We need a carrier for the satellite receiver of a small drone, 100 a year. It also serves as the conducting plane under the receiver's patch aerial, so it should extend past the receiver all round.

Take the receiver's centre as datum, x forward. The receiver is 50 mm in diameter, weighs 30 g and has two M3 threads in its base at y = ±12.5 mm. It contains a compass, so nothing magnetic may be added. Four M3 threaded posts, 6 mm across, come up from below at x = ±10, y = ±37 mm. Cables rise 42 mm behind the centre, and a push button's nut begins 55 mm ahead of it. A hard landing loads the carrier with about 2 N. It sits inside the body, out of the rain.

A flat sheet does both jobs: it carries 30 g and gives the aerial its conducting plane. I choose 6061 aluminium, 1.5 mm thick, because it conducts and doesn't disturb the compass. Laser cutting gives outline and holes in one step.

The plate is 64 mm long and 84 mm wide. Lengthwise it passes the 50 mm receiver by 7 mm at either end and stays 10 mm short of the cables behind. The width follows from the posts: at y = ±37 their hole centres lie 5 mm from the edge. The corners have a 12 mm radius.

All six holes are 3.4 mm, for M3 screws with some play. The receiver is screwed on from below first, and the plate then goes onto its posts from above.

CAD program (CadQuery, mm):

```python
"""Ground plane."""

import math
import cadquery as cq

CLEAR = {2.5: 2.9, 3: 3.4}  # clearance holes
GROUND = (64, 84)
GROUND_POST_AT = (10, 37)
GNSS = (50, 14)
PLATE = 1.5


def corners(x, y):
    return [(x, y), (-x, y), (-x, -y), (x, -y)]


def polar(radius, count=4, start=45):
    return [(radius * math.cos(a), radius * math.sin(a)) for a in (math.radians(start + 360 * k / count) for k in range(count))]


GNSS_HOLES = polar(GNSS[0] / 4, 2, 90)

result = (
    cq.Workplane("XY")
    .box(*GROUND, PLATE, centered=(True, True, False))
    .edges("|Z")
    .fillet(12)
    .faces(">Z")
    .workplane(origin=(0, 0, PLATE))
    .pushPoints(corners(*GROUND_POST_AT) + GNSS_HOLES)
    .hole(CLEAR[3])
)
```
